This part holds the turning column of a robot's arm and its worm drive.

Datum: turn axis, z = 0 underneath, y along the worm.
- Column bearings 60 × 78 × 10 at z 8 and 78; between them a worm wheel 77.7 across, mid-plane z 68. A 66 foot turns from z 4.
- Worm at x −45.6, z 68: bearings 22 × 7 at y −36 and 20; M24 × 1 plug, 10 long, against the first; motor flange at y 46, spigot 22, M3 on a 32 square. A coupling screw at y 32 needs a key from below.
- Base: pilot 58 × 2.5; M4 at (±42.35, ±7.47).
- Cap at z 90: spigot 78, six M4 on 86, first at 30°.
- Ring sensor 78 × 7 at z 48.5: M4 grub at +y, lead at +x. Switch M5 × 0.5 at +y, z 33.
- 490 N up on the cap, 160 N m tilting, 20 N m turning.
- Outdoors; 20 yearly.

The two column bearings share the tilting moment over 70 mm: 160 / 0.07 = 2.3 kN each. They must line up, so one 78 mm bore runs from the top down to a ledge at z = 8. The worm wheel and ring sensor go down the same bore. Below the ledge the hole is 72 mm, clear of the turning foot, and then 58 for the pilot.

The body is 94 mm round, which leaves an 8 mm wall for the M4 threads. A block 44 mm high on one side carries the worm in a single 22 mm bore that breaks into the main one at the mesh. At y = 20 the wall between the bores is still 1.1 mm, so both worm bearings have full seats.

A groove beside the main bore holds the sensor's lead while the column is lowered in. The key hole under the coupling also drains its chamber.

It is milled from a solid 6061-T6 block, the column's seats in one set-up and the worm's in another.

The part in build123d (millimetres):

```python
"""Turn housing."""

import math
from functools import cache
from build123d import *

PITCH = {2: 0.4, 3: 0.5, 4: 0.7, 5: 0.8, 6: 1, 8: 1.25}
LEAD_IN = 0.5
UP = (0, 0, 1)
DOWN = (0, 0, -1)
RIGHT = (1, 0, 0)
BACK = (0, 1, 0)
FRONT = (0, -1, 0)
B6812 = (60, 78, 10)
B708 = (8, 22, 7)  # angular contact: an opposed pair takes the worm's thrust
RAIL_Z = 326
BAR_H = 30
GUIDE_H = 13
SLIDE_FACE = BAR_H / 2 + GUIDE_H
PLATE_Z = RAIL_Z + SLIDE_FACE
PLATE_T = 8
PILOT_D = 58
PILOT_H = 2.5
HOUSE_Z, HOUSE_D, HOUSE_H, HOUSE_PCD, HOUSE_LIP = PLATE_Z + PLATE_T, 94, 90, 86, 8
CAP_Z = HOUSE_Z + HOUSE_H
CAP_SPIGOT = 2
HOUSE_STEP_D = B6812[1] - 6
KEY_WAY_D = 4.5
LOW_BEARING_Z, TOP_BEARING_Z = HOUSE_Z + HOUSE_LIP, CAP_Z - CAP_SPIGOT - B6812[2]
WORM_MODULE = 1.25
WORM_TEETH = 60
WORM_D = 16
WORM_Z = 430
WORM_ANGLE = math.degrees(math.asin(WORM_MODULE / WORM_D))
WORM_LEAD = math.pi * WORM_MODULE / math.cos(math.radians(WORM_ANGLE))
WORM_X = -(WORM_D + WORM_TEETH * WORM_LEAD / math.pi) / 2
WORM_SHOULDERS = (-29, 20)
WORM_BLOCK = 44
WORM_BLOCK_L = 92
WORM_FLANGE_T = 16
WORM_FLANGE_HOLES = 32
PLUG_D = 24
PLUG_L = 10
WHEEL_HUB_L = 22
POT_H = 8
POT_WAY_D = 6
POT_WAY_X = 40.5
POT_Z = TOP_BEARING_Z - WHEEL_HUB_L - POT_H
SPACER_Z = LOW_BEARING_Z + B6812[2]
TURN_SWITCH_Z = (SPACER_Z + POT_Z) / 2
COUPLING_SCREWS = (4.5, 15.5)
COUPLING_Y = WORM_SHOULDERS[1] + B708[2] + 0.5
ON_BASE = (Align.CENTER, Align.CENTER, Align.MIN)
HANGING = (Align.CENTER, Align.CENTER, Align.MAX)


def facing(points, way=UP):
    """A place at each point, with its z pointing the given way: out of the face that is drilled."""
    return [Plane(point, z_dir=way).location for point in points]


def circle_of(count, d, z, start=0):
    return [(d / 2 * math.cos(a), d / 2 * math.sin(a), z) for a in (math.radians(start + 360 * k / count) for k in range(count))]


def grid_of(w, h, z):
    return [(x * w / 2, y * h / 2, z) for x in (-1, 1) for y in (-1, 1)]


def drill(points, way, d, depth):
    with Locations(*facing(points, way)):
        Cylinder(d / 2, depth, align=HANGING, mode=Mode.SUBTRACT)


def seat(points, way, d, depth, lead_in=LEAD_IN):
    """A bore with a lead-in chamfer."""
    drill(points, way, d, depth)
    with Locations(*facing(points, way)):
        Cone(d / 2, d / 2 + lead_in, lead_in, align=HANGING, mode=Mode.SUBTRACT)


def tap(points, way, m, depth):
    """A blind thread, with its core hole two and a half pitches deeper."""
    drill(points, way, m, depth)
    drill(points, way, m - PITCH[m], depth + 2.5 * PITCH[m])


def at_height(points, z):
    return [(p[0], p[1], z) for p in points]


HOUSE_SCREWS = [(x * HOUSE_PCD / 2 * math.cos(math.radians(10)), y * HOUSE_PCD / 2 * math.sin(math.radians(10))) for x in (-1, 1) for y in (-1, 1)]
WORM_FLANGE_SCREWS = grid_of(WORM_FLANGE_HOLES, WORM_FLANGE_HOLES, WORM_FLANGE_T)


@cache
def make_turn_housing():
    worm, half = WORM_Z - HOUSE_Z, WORM_BLOCK_L / 2
    with BuildPart() as housing:
        Cylinder(HOUSE_D / 2, HOUSE_H, align=ON_BASE)
        with BuildSketch(Plane.XY.offset(HOUSE_H)) as block:
            with Locations((WORM_X - WORM_BLOCK / 2, 0)):
                Rectangle(WORM_BLOCK / 2 - WORM_X, WORM_BLOCK_L, align=(Align.MIN, Align.CENTER))
            fillet(block.vertices().group_by(Axis.X)[0], 3)
        extrude(amount=-WORM_BLOCK)
        top = [(0, 0, HOUSE_H)]
        seat(top, UP, B6812[1], HOUSE_H - HOUSE_LIP)
        drill(top, UP, HOUSE_STEP_D, HOUSE_H - PILOT_H - 0.5)
        seat([(0, 0, 0)], DOWN, PILOT_D, HOUSE_LIP)
        tap(circle_of(6, HOUSE_PCD, HOUSE_H, 30), UP, 4, 7.5)
        tap(at_height(HOUSE_SCREWS, 0), DOWN, 4, 9.5)
        seat([(WORM_X, half, worm)], BACK, B708[1], WORM_BLOCK_L)
        drill([(WORM_X, -half, worm)], FRONT, PLUG_D, PLUG_L + 0.5)  # M24 x 1
        tap([(WORM_X + x, half, worm + z) for x, z, _ in WORM_FLANGE_SCREWS], BACK, 3, 10)
        drill([(WORM_X, COUPLING_Y + COUPLING_SCREWS[0], HOUSE_H - WORM_BLOCK)], DOWN, KEY_WAY_D, WORM_BLOCK / 2)
        pot, wall = POT_Z + POT_H / 2 - HOUSE_Z, HOUSE_D / 2 - B6812[1] / 2 + 2
        drill([(0, HOUSE_D / 2, pot)], BACK, 4, wall)
        drill([(POT_WAY_X, 0, HOUSE_H)], UP, POT_WAY_D, CAP_Z - POT_Z)
        drill([(HOUSE_D / 2, 0, pot)], RIGHT, 3.5, wall)
        drill([(0, HOUSE_D / 2, TURN_SWITCH_Z - HOUSE_Z)], BACK, 5, wall)  # M5 x 0.5
    return housing.part


result = make_turn_housing()
```
